An operator steers a hanging suction frame by a long sloping handle with two side members. Design one side member. The datum is the centre of its lower end.

- Lower end: welded to a vertical foot plate, 110 mm wide and 46 mm high
- Upper end: its centre is 1,160 mm out and 541 mm up; it meets a 42 × 30 mm end plate whose outward face looks 20° below level
- The grip beyond it lies about 1.3 m out from the foot
- Load: 200 N up or down at the grip, shared equally by the two members
- Cross members and a sheet panel are welded between and on top of the members, so these need flat sides
- Hollows are welded closed; the handle is painted
- Make 240 a year

Bending at the foot sizes the rail: 200 N × 1.3 m / 2 = 130 N·m. A 30 × 30 × 2 mm S355 tube has a section modulus of about 1,815 mm³ with its rounded corners, so the stress is 72 MPa. The margin allows for rough handling, and the square section offers flats to the cross members and panel.

The two end points give a straight tube 1,280 mm long at 25°, so no bending is needed. The lower end is sawn 25° from square and stands 33 mm high on the 46 mm foot, with room for the weld above and below. The upper end is sawn at 45°, which opens the section to 42 mm and matches the end plate.

One 6 mm hole at mid-length vents the tube while its ends are welded.

CAD program (FreeCAD, mm):

```python
"""Handle rail, laid along x from the centre of its lower end. Its upper side faces +y; in place, x rises at 25 degrees."""

import math
import FreeCAD as App
import Part
from FreeCAD import Vector


def tan(degrees):
    return math.tan(math.radians(degrees))


def rounded_bar(x, length, w, h, r):
    """A solid bar along x, with its long edges rounded."""
    bar = Part.makeBox(length, w, h, Vector(x, -w / 2, -h / 2))
    return bar.makeFillet(r, [e for e in bar.Edges if e.BoundBox.XLength > length / 2])


def member(tube, length, start, end):
    """A length of tube along a line, mitred to the two lines that it runs between."""
    w, h, wall, r = tube
    outer = rounded_bar(-w, length + 2 * w, w, h, r)
    inner = rounded_bar(-w, length + 2 * w, w - 2 * wall, h - 2 * wall, r - wall)
    outline = Part.makePolygon([
        Vector(-w * tan(start), -w, -h),
        Vector(length - w * tan(end), -w, -h),
        Vector(length + w * tan(end), w, -h),
        Vector(w * tan(start), w, -h),
        Vector(-w * tan(start), -w, -h),
    ])
    mitred = Part.Face(outline).extrude(Vector(0, 0, 2 * h))
    return outer.cut(inner).common(mitred)


VENT = 6  # closed hollows breathe while they are welded
RAIL_TUBE = (30, 30, 2, 4)  # w, h, wall, r
RAIL_L = 1280
RAIL_SLOPE = 25
GRIP_DROOP = 20


def vent(tube, length, share=0.5):
    """A breather in one flank of the tube, on its -z side."""
    w, h, wall, r = tube
    return Part.makeCylinder(VENT / 2, wall + 1, Vector(share * length, 0, -h / 2 - 1))


# start, end: the mitres
start = RAIL_SLOPE
end = RAIL_SLOPE + GRIP_DROOP

rail = member(RAIL_TUBE, RAIL_L, start, end)
result = rail.cut(vent(RAIL_TUBE, RAIL_L))
Part.show(result)
```
